To report a steered wheel's angle, a small pinion on a fixed ring gear drives an encoder through this shaft, which turns up to 564° each way at 171°/s and carries nothing but drag. Taking the deck's underside as zero, two ball bearings 6002 sit one on the other from −5 to 13 mm; the pinion, with a 15 mm bore and a 5 mm keyway, rests at 18 mm and is 32 mm long; the encoder's blind 8 mm hollow shaft opens at −10.5 mm, is 16 mm deep, and clamps with an M4 set screw at −14 mm. The bearings are pushed on from the encoder's end. Yearly need is 200, for dusty indoor use.

With only drag to carry, the neighbours' bores set the fitted diameters and plain C45 will do, turned from both ends and left soft.

A 19 mm collar from 13 to 18 mm does two jobs: the upper bearing seats under it and the pinion rests on it. Below it the journal is 15.01 mm, a light press for inner rings that turn with the shaft. A circlip groove at −5 mm holds both rings against the collar. Above it the shaft is 14.96 mm, so the pinion slides on by hand.

The keyseat is 16 mm long, centred at 29 mm, and closed at both ends so the key can't wander. The shaft stops at 41 mm, past the key but inside the pinion.

The lower stub is 7.96 mm and ends at −24 mm, 2.5 mm short of the encoder's floor. A flat about 1 mm deep takes the set screw, so the hub can't slip round and its burr can't jam it on the stub.

The part in build123d (millimetres):

```python
"""Feedback shaft."""

from build123d import *

EDGE = 0.5
SLIP = 0.04
SNUG = 0.01
KEYWAY = {5: (3, 2.3), 6: (3.5, 2.8)}  # DIN 6885: depth in shaft and hub
FEEDBACK_BEARING = (15, 32, 9)  # 6002
HOUSING_SEAT = -5
FEEDBACK_COLLAR = HOUSING_SEAT + 2 * FEEDBACK_BEARING[2]
FEEDBACK_Z = 18
FEEDBACK_SHAFT_TOP, FEEDBACK_KEY, FEEDBACK_KEY_Z = 41, (5, 16), 29
STUB_D, STUB_FROM, STUB_END, STUB_FLAT, STUB_FLAT_L = 8, -8, -24, 3, 14
FEEDBACK_CLIP = (14.3, 1.1, 1, 3.6, 2.2, 1.7, 3.3)


def stepped(start, *steps, lead=EDGE, bore=False):
    """A turned contour as (diameter, z) from start upward; each step is (diameter, z of its end). Outer corners are chamfered by lead."""
    way, points = -1 if bore else 1, []
    for k, (d, end) in enumerate(steps):
        first = k == 0 or way * (d - steps[k - 1][0]) > 2 * lead
        last = k == len(steps) - 1 or way * (d - steps[k + 1][0]) > 2 * lead
        points += [(d - 2 * way * lead, start), (d, start + lead)] if first else [(d, start)]
        points += [(d, end - lead), (d - 2 * way * lead, end)] if last else [(d, end)]
        start = end
    return points


def half_section(outside, bore=None):
    bore = bore or [(0, outside[0][1]), (0, outside[-1][1])]
    return Face(Wire.make_polygon([(d / 2, 0, z) for d, z in outside + bore[::-1]]))


def tube(bore, d, start, end):
    return half_section([(d, start), (d, end)], [(bore, start), (bore, end)])


def keyseat(shaft, key, z):
    """A round-ended seat in a shaft along z, open toward +x."""
    with Locations(Plane((shaft / 2 - KEYWAY[key[0]][0], 0, z), (0, 0, 1), (1, 0, 0))):
        add(Solid.extrude(Face(Wire([Edge.make_line(*pair) for pair in key_sides(key)] + [Edge.make_three_point_arc(*arc) for arc in key_ends(key)])), (0, 0, key[0])), mode=Mode.SUBTRACT)


def key_sides(key):
    half, reach = key[0] / 2, (key[1] - key[0]) / 2
    return [((-reach, side * half), (reach, side * half)) for side in (-1, 1)]


def key_ends(key):
    half, reach = key[0] / 2, (key[1] - key[0]) / 2
    return [((end * reach, -half), (end * (reach + half), 0), (end * reach, half)) for end in (-1, 1)]


FEEDBACK_SHAFT_OUTSIDE = stepped(STUB_END, (STUB_D - SLIP, STUB_FROM), (FEEDBACK_BEARING[0] + SNUG, FEEDBACK_COLLAR), (19, FEEDBACK_Z), (FEEDBACK_BEARING[0] - SLIP, FEEDBACK_SHAFT_TOP))

with BuildPart() as shaft:
    revolve(half_section(FEEDBACK_SHAFT_OUTSIDE), Axis.Z)
    revolve(tube(FEEDBACK_CLIP[0], 19, HOUSING_SEAT - FEEDBACK_CLIP[1], HOUSING_SEAT), Axis.Z, mode=Mode.SUBTRACT)
    keyseat(FEEDBACK_BEARING[0], FEEDBACK_KEY, FEEDBACK_KEY_Z)
    with Locations((STUB_FLAT, 0, STUB_END)):  # for the encoder's set screw
        Box(STUB_D, STUB_D, STUB_FLAT_L, align=(Align.MIN, Align.CENTER, Align.MIN), mode=Mode.SUBTRACT)

result = shaft.part
```
